If the controller fails, this pin ends the swing of a welding robot's turret. An overrun brings 225 J, and the torque about the turret's axis must stay under 3 kN m to spare the other joints. The pin may be spoiled but must be renewed from outside.

Measure outward from the turret's axis. The turret's skirt ends at 114. Its dog sweeps from there to 132, from 9 mm below the pin's centre line to 30 above. The base offers a milled face at 166 with a 36 H7 bore through it, in a round recess of 72, and four M8 threads 23.5 to each side and 13.5 above and below the centre. A polyurethane sleeve, 32 outside and 20 long, bored to suit, goes over the inner end. 300 a year.

A stiff pin would pass the whole shock on, so this one absorbs it by bending. That calls for soft, ductile steel: S235, turned from bar and zinc plated.

The diameter follows from the energy and the torque. At 20 mm the plastic moment is 20³/6 × 360 MPa ≈ 480 N m, so 225 J bends it 0.47 rad, about 27°. The dog first bears around radius 124.5, some 32 mm from the end of the root fillet. The force is then about 15 kN, and the torque 15 × 0.1245 ≈ 1.9 kN m. But as the pin leans away, only the dog's outer edge still bears, at 132 and 25 mm from the fillet. The force rises to 480 / 25 ≈ 19 kN and the torque to 19 × 0.132 ≈ 2.5 kN m, under the limit.

That edge rules out a 22 mm pin. Its plastic moment of 640 N m would bring 2.5 kN m at first touch, but 26 kN and 3.4 kN m at the edge, some 0.4 kN m too much. The sleeve is bored to suit the 20 mm.

The tip ends at 117, 3 mm clear of the skirt. A 4 mm fillet eases the root. A 36 mm spigot takes the side force, and a flange of 70 × 8 with four 9 mm holes holds the pin from outside. The sleeve passes the 36 bore, so pin and sleeve come out together.

CAD program (CadQuery, mm):

```python
"""Stop pin."""

import cadquery as cq

SLIP = 0.02  # play on each side of a pilot in its H7 bore, taken off the pilot
CLEARANCE = {3: 3.4, 4: 4.5, 5: 5.5, 6: 6.6, 8: 9, 10: 11, 12: 13.5, 14: 15.5, 16: 18}

QUARTERS = ((1, 1), (-1, 1), (-1, -1), (1, -1))
PIN_D = 20  # at 22 the dog's outer edge would bring more than 3 kN m as the pin bends
PIN_TIP_Y = 117
PIN_ROOT_Y = 161
PIN_ROOT_R = 4
PIN_SPIGOT_D = 36
PIN_SEAT_Y = 166
PIN_FLANGE_D = 70
PIN_FLANGE_T = 8
PIN_BOLT_D = 8
PIN_BOLTS = [(23.5 * i, 13.5 * k) for i, k in QUARTERS]


def stop_pin_profile():
    """From the tip to the flange's back."""
    r, spigot, wide = PIN_D / 2, (PIN_SPIGOT_D - 2 * SLIP) / 2, PIN_FLANGE_D / 2
    return (
        cq.Workplane("XZ")
        .moveTo(0, PIN_TIP_Y)
        .lineTo(r - 1, PIN_TIP_Y)
        .lineTo(r, PIN_TIP_Y + 1)
        .lineTo(r, PIN_ROOT_Y - PIN_ROOT_R)
        .tangentArcPoint((r + PIN_ROOT_R, PIN_ROOT_Y), relative=False)
        .lineTo(spigot - 0.5, PIN_ROOT_Y)
        .lineTo(spigot, PIN_ROOT_Y + 0.5)
        .lineTo(spigot, PIN_SEAT_Y)
        .lineTo(wide, PIN_SEAT_Y)
        .lineTo(wide, PIN_SEAT_Y + PIN_FLANGE_T)
        .lineTo(0, PIN_SEAT_Y + PIN_FLANGE_T)
        .close()
    )


pin = (
    stop_pin_profile()
    .revolve(360, (0, 0), (0, 1))
    .faces(">Z")
    .workplane(origin=(0, 0, 0))
    .pushPoints(PIN_BOLTS)
    .hole(CLEARANCE[PIN_BOLT_D])
)

result = pin
```
